Each door of a nitrogen dry cabinet has a square pane, set from inside. Design the bar that edges the pane on each of its four sides and carries the strip that holds it in.

Distances are from the window's centre and from the inner face of the door's 1 mm steel skin.
- The skin's window is 390 mm square. The pane is 408 mm square, 5 mm thick and weighs 2.1 kg.
- Foam tape lies on both faces of the pane, 3 mm thick and to be squeezed to 2 mm.
- The pane stands on two rubber blocks, 13 mm high, which rest on the lower bar. The door is also used upside down, so the upper bar must serve as the lower one too.
- The strip's 3.5 mm tapping screws sit 211 mm out, 170 mm either side of the middle.
- A frame in the door begins 234 mm above and below the centre. Stay inside it.
- Panes must be replaceable.
- 7,200 a year.

The bar has to set the squeeze of the tapes and give the screws something to bite in. I fold it as a Z from 1 mm DC01, laser cut, then weld it to the door and powder coat it with the door.

Its height is 9 mm: 5 mm of glass and two tapes at 2 mm. The strip comes to rest on the bar, so overtightening can't crush the foam further.

The foot turns outward, where a welder can reach it. Turned inward it would lie under the top flange. The web's inner face is 217 mm from the centre, which leaves the 13 mm for the blocks below a pane edge at 204 mm. The top flange reaches in to 206 mm, so it stays 2 mm clear of the glass edge, and has two 2.7 mm pilot holes.

At 408 mm long, each bar ends 2 mm short of the next one's flange. The corners need no mitres, and one part serves all four sides.

The model, in build123d:

```python
"""Glazing bar."""

from build123d import *

T = 1
BEND_R = 0.8
PILOT = 2.7
HAT_FOOT = 12
PANE = 408
PANE_T = 5
TAPE_SET = 2
BAR_H, BAR_WEB, BAR_SCREWS, BAR_SCREW_Y = PANE_T + 2 * TAPE_SET, PANE / 2 + 14, (-170, 170), PANE / 2 + 7


def section(*points, t=T, bend=BEND_R):
    """Folded sheet seen end-on. The points follow one face, and the metal lies to their left."""
    points = [Vector(p) for p in points]
    left = [Vector(0, 0, 1).cross(b - a).normalized() for a, b in zip(points, points[1:])]
    middle = [p + (a + b) / (1 + a.dot(b)) * t / 2 for p, a, b in zip(points, left[:1] + left, left + left[-1:])]
    with BuildSketch() as profile:
        with BuildLine():
            FilletPolyline(*middle, radius=(bend + 0.5) * t)
        trace(line_width=t)
    return profile.sketch


with BuildPart() as bar:
    with BuildSketch(Plane.YZ):
        add(section((BAR_WEB + HAT_FOOT, T), (BAR_WEB, T), (BAR_WEB, BAR_H), (PANE / 2 + 2, BAR_H)))
    extrude(amount=PANE / 2, both=True)
    with Locations(*[(x, BAR_SCREW_Y) for x in BAR_SCREWS]):
        Hole(PILOT / 2)

result = bar.part
```
